- Carries the current of a vacuum interrupter from the line terminal, through the steel end cap, to the fixed contact: 630 A continuously, 20 kA in a fault.
- Datum: the end cap's outer face. The cap is 1.5 mm thick, with a 32 mm hole. The joint must stay vacuum-tight for life.
- Inward: the contact's back lies at 62 mm and has a socket 16 mm across and 3 mm deep. A shield inside the cap leaves a 42 mm opening.
- Outward: the terminal's 36 mm foot meets this part at 14 mm. An M12 steel stud, 20 mm of it on this side, draws them together at 60 N m. None of that torque may reach the cap.
- A soft jacket covers the first 6 mm outside the cap, and cast resin the rest.
- The closed contacts push outward with 3,080 N.
- The interrupter is joined in a vacuum furnace.
- 2,400 a year.

Oxygen-free copper suits both tasks: it conducts well, and gives off little gas in the furnace or in the finished vacuum. The part is round, so it is turned.

The main length is 24 mm thick. Its weakest section is just inside the cap, where the stud's hole runs into it: 452 - 113 = 339 mm². That gives 630 / 339 = 1.9 A/mm², and 9 MPa from the contacts' push.

The hole is 24 mm deep and tapped for 20 mm of stud, because copper is soft after brazing. It ends blind, so it opens no path into the vacuum.

A 31.95 mm seat centres the stem in the cap, and a 36 mm collar rests on the cap's outer face, which sets the depth for brazing. A spigot 3 mm long centres the contact.

Two flats, 32 mm apart, are milled on the collar's outer 8 mm. A spanner there holds the stem while the terminal is tightened, so the brazed seam takes no torque.

The part in CadQuery (millimetres):

```python
"""Fixed stem. Tapped M12 for a steel stud; it is held by its flats while the terminal is tightened, so that no brazed seam takes the torque.

The spigot's end is z = 0; the end cap's outer face, the brief's datum, is z = 65, and +z points outward, to the terminal."""

import cadquery as cq

PLAY = 0.05  # clearance for brazing, off the stem's diameter
EDGE = 0.3  # chamfer on a shoulder
CAVITY_TOP = 71
JOINT_FLATS = 32
JOINT_FLATS_H = 8
JOINT_STUD = 12
JOINT_HOLE = 24
JOINT_Z = CAVITY_TOP + JOINT_FLATS_H
TERMINAL_FOOT_D = 36
CONTACT_T = 8
CONTACT_Z = -5
STEM_D = 24
STEM_SPIGOT = (16, 3)
END_CAP_HOLE = 32
BOTTLE_TOP = CAVITY_TOP - 6
LEAD = 0.5


def fixed_stem_section():
    """The half section of the stem, as (radius, z), with a chamfer at the spigot's end and on the open shoulders."""
    back = CONTACT_Z + CONTACT_T
    start = back - STEM_SPIGOT[1]
    spigot = (STEM_SPIGOT[0] - PLAY) / 2
    points = [(0, start), (spigot - LEAD, start), (spigot, start + LEAD)]
    before = spigot
    for d, z in [(STEM_D, back), (END_CAP_HOLE - PLAY, BOTTLE_TOP - 4), (TERMINAL_FOOT_D, BOTTLE_TOP)]:
        after = d / 2
        points += [(before, z), (after - EDGE, z), (after, z + EDGE)]
        before = after
    return [*points, (before, JOINT_Z), (0, JOINT_Z)]


stem = cq.Workplane("XZ").polyline(fixed_stem_section()).close().revolve(360, (0, 0, 0), (0, 1, 0))

# two spanner flats, which look along y
flats = (
    cq.Workplane("XY", origin=(0, 0, CAVITY_TOP))
    .pushPoints([(0, -JOINT_FLATS), (0, JOINT_FLATS)])
    .rect(2 * JOINT_FLATS, JOINT_FLATS)
    .extrude(JOINT_FLATS_H)
)
stem = stem.cut(flats)

# a blind hole for the stud, with the drill's point
hole = cq.Workplane("XY", origin=(0, 0, JOINT_Z)).circle(JOINT_STUD / 2).extrude(-JOINT_HOLE)
point = cq.Solid.makeCone(
    0.4 * JOINT_STUD, 0, 0.24 * JOINT_STUD,
    pnt=cq.Vector(0, 0, JOINT_Z - JOINT_HOLE), dir=cq.Vector(0, 0, -1),
)
stem = stem.cut(hole).cut(cq.Workplane(obj=point))

result = stem
```
